A servo motor's rear shield closes its housing and holds the rear bearing, which brings about 350 N radially and 120 N along the shaft. Take z = 0 at the housing's end face, rearward positive: the housing has a 168 H7 bore, M8 tie bolts at (±57.5, ±78) and a 4 mm dowel at (0, -89) that stands out 4 mm; the bearing, 62 x 16, lies from z = 2 to 18 and must slide, with a wave washer 2.8 high behind it; the shaft's 30 mm journal ends at z = 22 and goes on at 24 mm. Behind sit a feedback housing with a 112 mm bore, starting at z = 27.2, seated at z = 33.2, clocked by a 4 mm dowel at (0, -50.5) and fixed by four M5 screws on a 101 mm circle, at 45 degrees to the axes, and a tachometer carrier with a 62 mm pilot and three M3 screws at radius 40, at 30, 150 and 270 degrees from x, its flange at z = 33.2; both joints to the housings must keep out water, and 1,500 shields are made a year.

The shield has to keep the bearing true to the housing, so the 167.95 mm spigot and the 62 mm bearing seat are both turned from the front. A356 in a permanent mould suits 1,500 a year and gives the cone, lugs and gussets without machining.

The plate is 9.5 mm thick, with four lugs under the bolt heads. Gussets 5 mm thick tie the lugs' side of the plate to the cone. A ring pocket cored round the bearing hub saves metal and leaves 7 mm of wall round the seat.

The seat ends at z = 20.8, where the washer bears. A 50 mm relief beyond it, down to z = 23, clears the end of the journal, and a 27 mm hole passes the shaft. The end wall is 12.2 mm thick, so the M3 threads stay blind. Each spigot has a groove for a 2 mm O-ring.

The part in build123d (millimetres):

```python
"""Rear shield."""

import math
from build123d import *

SPIGOT_PLAY = 0.05  # on the diameter, off the spigot
PIN_GRIP = 0.02  # dowel holes are reamed under size
CORD_GROOVE_W = 2.65
CORD_GROOVE_DEPTH = 1.6
LEAD_IN = 1  # chamfer at bores that take an O-ring or a bearing
EDGE = 0.5  # chamfer at other turned edges
DRAFT = 2  # degrees, on castings
CAST_FILLET = 3
COARSE = {2.5: 0.45, 3: 0.5, 4: 0.7, 5: 0.8, 8: 1.25, 12: 1.75}  # ISO 261 pitches
CLEARANCE = {2.5: 2.9, 3: 3.4, 4: 4.5, 5: 5.5, 8: 9}  # ISO 273 holes
FLANGE_T = 17
HOUSING_L = 264
HOUSING_AT = FLANGE_T
HOUSING_BORE = 168
SPIGOT_L, SPIGOT_WALL = 6.5, 5
TIE_X = 57.5
TIE_Y = 78
TIE_SPOTS = [(sx * TIE_X, sy * TIE_Y) for sy in (1, -1) for sx in (1, -1)]
SHIELD_DOWEL_SPOT = (0, -89)
SHIELD_DOWEL_HOLE = 4.5
SHIELD_DOWEL_DEPTH = 5
REAR_BEARING, REAR_BEARING_AT = (30, 62, 16), 283  # 6206
WAVE_HIGH = 2.8
REAR_AT = HOUSING_AT + HOUSING_L
REAR_PLATE_R, REAR_PLATE_T, LUG_R, LUG_BLEND = 93, 9.5, 9.5, 8
LUG_SEAT_D, LUG_SEAT_DEPTH = 15.5, 2.6
CONE_ROOT_R, CONE_END_R, CONE_L = 69, 66, 27
GUSSET_R, GUSSET_T = 87, 5
REAR_STEP, REAR_POCKET_R, REAR_FLOOR, REAR_HUB_R = 2, 60, 21, 38
REAR_RELIEF_D, REAR_RELIEF_DEPTH, REAR_SHAFT_HOLE = 50, 2.2, 27
NECK_BORE = 112
NECK_SPIGOT_L = 6.2
REAR_END = CONE_L + NECK_SPIGOT_L
NECK_SCREW_CIRCLE = 101
DOWEL_D = 4
CARRIER_PILOT_D = 62
CARRIER_PILOT_L = 2.5
CARRIER_SCREW_R = 40
CARRIER_THREAD = 8
CARRIER_SCREW_ANGLES = [30, 150, 270]
UP_FROM_BASE = (Align.CENTER, Align.CENTER, Align.MIN)


def polar(radius, angle):
    return radius * math.cos(math.radians(angle)), radius * math.sin(math.radians(angle))


def lean(depth, angle=DRAFT):
    """How far a drafted wall moves over that depth."""
    return depth * math.tan(math.radians(angle))


def outline(points, plane=Plane.XY):
    """A face through (x, y) corners; a third number rounds that corner."""
    with BuildSketch(plane) as face:
        with BuildLine():
            Polyline(*[p[:2] for p in points], close=True)
        make_face()
        for x, y, *radius in points:
            if radius:
                fillet(face.vertices().sort_by_distance((x, y, 0))[0], radius[0])
    return face.sketch


def section(points):
    """The half section of a round piece, through (radius, z) corners."""
    return outline(points, Plane.XZ)


def ring_section(inside, outside, z0, z1):
    return section([(inside / 2, z0), (outside / 2, z0), (outside / 2, z1), (inside / 2, z1)])


def cord_groove(bore, middle):
    """The section of an O-ring groove in the spigot that enters that bore."""
    return ring_section(bore - 2 * CORD_GROOVE_DEPTH, bore + 1, middle - CORD_GROOVE_W / 2, middle + CORD_GROOVE_W / 2)


def spigot_r(bore):
    return (bore - SPIGOT_PLAY) / 2


def drilled_depth(size, thread):
    """A blind hole is drilled two and a half pitches past its thread."""
    return thread + 2.5 * COARSE[size]


def tapped_hole(size, thread):
    """A blind tapped hole, down from z = 0: the thread at its major diameter, then the tap drill with its 140 degree point."""
    core, depth = (size - COARSE[size]) / 2, drilled_depth(size, thread)
    with BuildPart() as hole:
        revolve(section([(0, 0), (size / 2, 0), (size / 2, -thread), (core, -thread), (core, -depth), (0, -depth - 0.364 * core)]), Axis.Z)
    return hole.part


def bolt_circle(radius, angles):
    return [polar(radius, angle) for angle in angles]


DIAGONALS = [45, 135, 225, 315]


def bored(contour):
    """The section that a boring tool takes out along that contour."""
    return section([(0, contour[0][1]), *contour, (0, contour[-1][1])])


SPIGOT_IN_R = HOUSING_BORE / 2 - SPIGOT_WALL
WAVE_SEAT = REAR_BEARING_AT + REAR_BEARING[2] + WAVE_HIGH - REAR_AT
CARRIER_RECESS = REAR_END - CARRIER_PILOT_L - 0.5
REAR_SPIGOT = [(spigot_r(HOUSING_BORE) - EDGE, -SPIGOT_L), (spigot_r(HOUSING_BORE), -SPIGOT_L + EDGE), (spigot_r(HOUSING_BORE), 0)]
REAR_PILOT = [(spigot_r(NECK_BORE) - EDGE, REAR_END), (spigot_r(NECK_BORE), REAR_END - EDGE), (spigot_r(NECK_BORE), CONE_L)]
REAR_SEAT = [(REAR_BEARING[1] / 2 + LEAD_IN, 0), (REAR_BEARING[1] / 2, LEAD_IN), (REAR_BEARING[1] / 2, WAVE_SEAT), (REAR_RELIEF_D / 2, WAVE_SEAT), (REAR_RELIEF_D / 2, WAVE_SEAT + REAR_RELIEF_DEPTH),
             (REAR_SHAFT_HOLE / 2, WAVE_SEAT + REAR_RELIEF_DEPTH), (REAR_SHAFT_HOLE / 2, CARRIER_RECESS)]
CARRIER_SEAT = [(CARRIER_PILOT_D / 2 + EDGE, REAR_END), (CARRIER_PILOT_D / 2, REAR_END - EDGE), (CARRIER_PILOT_D / 2, CARRIER_RECESS), (REAR_SHAFT_HOLE / 2, CARRIER_RECESS)]
REAR_PILOT_CORD = CONE_L + NECK_SPIGOT_L / 2
DOWEL_SPOT = polar(NECK_SCREW_CIRCLE / 2, 270)


def rear_shell(stock=0):
    """Plate, lugs, cone and gussets; stock: metal left for the lathe on the plate's face and the cone's end."""
    with BuildPart() as gussets:
        with BuildSketch(Plane.XY.offset(REAR_PLATE_T)):
            for x, y in TIE_SPOTS[:2]:
                Rectangle(2 * GUSSET_R + 2, GUSSET_T, rotation=math.degrees(math.atan2(y, x)))
        extrude(amount=CONE_L - REAR_PLATE_T, taper=DRAFT)
        with Locations((0, 0, REAR_PLATE_T)):
            Cone(GUSSET_R, CONE_END_R - 3, CONE_L - REAR_PLATE_T, align=UP_FROM_BASE, mode=Mode.INTERSECT)
    with BuildPart() as shell:
        with BuildSketch(Plane.XY.offset(-stock)) as plate:
            Circle(REAR_PLATE_R + lean(stock))
            with Locations(TIE_SPOTS):
                Circle(LUG_R + lean(stock))
            fillet([v for v in plate.vertices() if abs(math.hypot(v.X, v.Y) - REAR_PLATE_R - lean(stock)) < 0.01 and abs(v.Y) > 1], LUG_BLEND - lean(stock))
        extrude(amount=REAR_PLATE_T + stock, taper=DRAFT)
        end_r = CONE_END_R - stock * (CONE_ROOT_R - CONE_END_R) / (CONE_L - REAR_PLATE_T)
        revolve(section([(0, 0), (CONE_ROOT_R + 6, 0), (CONE_ROOT_R + 6, REAR_PLATE_T), (CONE_ROOT_R, REAR_PLATE_T, CAST_FILLET), (end_r, CONE_L + stock), (0, CONE_L + stock)]), Axis.Z)
        add(gussets.part)
    return shell.part


def rear_pocket(over=0):
    """The cast ring pocket round the rear bearing's hub; over: how far it runs on through stock."""
    mouth = -SPIGOT_L - over
    return section([(REAR_HUB_R + lean(mouth), mouth), (SPIGOT_IN_R + lean(over), mouth), (SPIGOT_IN_R - lean(SPIGOT_L + REAR_STEP), REAR_STEP, CAST_FILLET), (REAR_POCKET_R + 2, REAR_STEP, CAST_FILLET),
                    (REAR_POCKET_R, REAR_FLOOR, CAST_FILLET), (REAR_HUB_R + lean(REAR_FLOOR), REAR_FLOOR, CAST_FILLET)])


with BuildPart() as shield:
    add(rear_shell())
    revolve(section([(0, 0), (REAR_HUB_R + 5, 0), (REAR_HUB_R + 5, -SPIGOT_L), *REAR_SPIGOT, (REAR_PILOT[-1][0], 0), *REAR_PILOT[::-1], (0, REAR_END)]), Axis.Z)
    revolve(rear_pocket(), Axis.Z, mode=Mode.SUBTRACT)
    revolve(bored(REAR_SEAT + CARRIER_SEAT[-2::-1]), Axis.Z, mode=Mode.SUBTRACT)
    revolve(cord_groove(HOUSING_BORE, -SPIGOT_L / 2), Axis.Z, mode=Mode.SUBTRACT)
    revolve(cord_groove(NECK_BORE, REAR_PILOT_CORD), Axis.Z, mode=Mode.SUBTRACT)
    with Locations([(x, y, REAR_PLATE_T) for x, y in TIE_SPOTS]):
        CounterBoreHole(CLEARANCE[8] / 2, LUG_SEAT_D / 2, LUG_SEAT_DEPTH, REAR_PLATE_T + 1)
    with Locations([(x, y, REAR_END) for x, y in bolt_circle(NECK_SCREW_CIRCLE / 2, DIAGONALS)]):
        Hole(5 / 2, REAR_END - REAR_FLOOR + 1)
    with Locations([(x, y, REAR_END) for x, y in bolt_circle(CARRIER_SCREW_R, CARRIER_SCREW_ANGLES)]):
        add(tapped_hole(3, CARRIER_THREAD), mode=Mode.SUBTRACT)
    with Locations((*DOWEL_SPOT, REAR_END)):
        Hole((DOWEL_D - PIN_GRIP) / 2, REAR_END - REAR_FLOOR + 1)
    with Locations(SHIELD_DOWEL_SPOT):
        Cylinder(SHIELD_DOWEL_HOLE / 2, SHIELD_DOWEL_DEPTH, align=UP_FROM_BASE, mode=Mode.SUBTRACT)

result = shield.part
```
